A cleaning robot charges through four brass strips, 3 mm thick, on this part, which insulates them and holds them in a 132 × 70 mm opening in the 3 mm rear cover, with their faces flush with the cover's. From the opening's centre, two power strips of 122 × 16 mm lie 22 mm above and below, each on M4 studs 90 mm apart, and two signal strips of 58 × 12 mm lie 32 mm left and right, on studs 30 mm apart; M4 screws through the cover sit 74 mm either side. The dock presses with 60 N in all and passes 30 A at 29 V; 1,000 a year.

Strip and cover are both 3 mm thick, so a flat plate against the inside of the cover brings the strips flush without any step. That makes it a plain sheet part, routed, with no tool to build.

I choose 6 mm FR4 glass-epoxy, rated UL 94 V-0. Acetal insulates too, and it is tough and slippery where the dock's contacts rub past the strips. But it burns, and that rules it out: the studs carry 30 A while nobody watches, and IEC 60335-1 then asks the plastic that holds them to pass a glow wire at 850 °C, where acetal passes only about 550 °C. V-0 is a different test, so the sheet is ordered with a glow-wire rating of at least 850 °C as well. FR4 is also several times stiffer. The dock pushes the plate off the cover, so it bends between its two screws, 148 mm apart. In FR4 6 mm thick, with a modulus of about 20,000 MPa, 60 N in the middle moves it only some 0.13 mm. At 3 mm it would be eight times that, about 1 mm, and the contacts would lose some of their pressure. Acetal, with 2,800 MPa, would move about 1 mm even at 6 mm.

The outline is 166 × 84 mm, so it laps the opening by 17 mm at the ends, where the screws are, and 7 mm above and below. Ten 4.5 mm holes take the eight studs and the two screws.

The part in OpenSCAD (millimetres):

```openscad
// Dock plate.

$fn = 96;

SIDES = [1, -1];
CLEAR_M4 = 4.5;  // ISO 273 medium
DOCK_SIZE = [132, 70];

function grid(dx, dy) = [
    for (i = dx > 0 ? SIDES : [0], j = dy > 0 ? SIDES : [0])
        [i * dx / 2, j * dy / 2]
];

DOCK_SCREWS = grid(148, 0);
LONG_CONTACTS = grid(0, 44);
SHORT_CONTACTS = grid(64, 0);
CONTACT_STUDS = [
    for (c = LONG_CONTACTS, p = grid(90, 0)) c + p,
    for (c = SHORT_CONTACTS, p = grid(30, 0)) c + p
];

// Holes under screw seats.
module holes(places, d, depth = 12) {
    for (p = places)
        translate([p[0], p[1], -depth])
            cylinder(d = d, h = depth + 1);
}

module pad(width, height, radius) {
    offset(r = radius)
        square([width - 2 * radius, height - 2 * radius], center = true);
}

difference() {
    // FR4 sheet, V-0 and glow wire 850 °C: it holds the charging studs
    translate([0, 0, -6])
        linear_extrude(height = 6)
            pad(DOCK_SIZE[0] + 34, DOCK_SIZE[1] + 14, 6);
    holes(concat(CONTACT_STUDS, DOCK_SCREWS), CLEAR_M4);
}
```
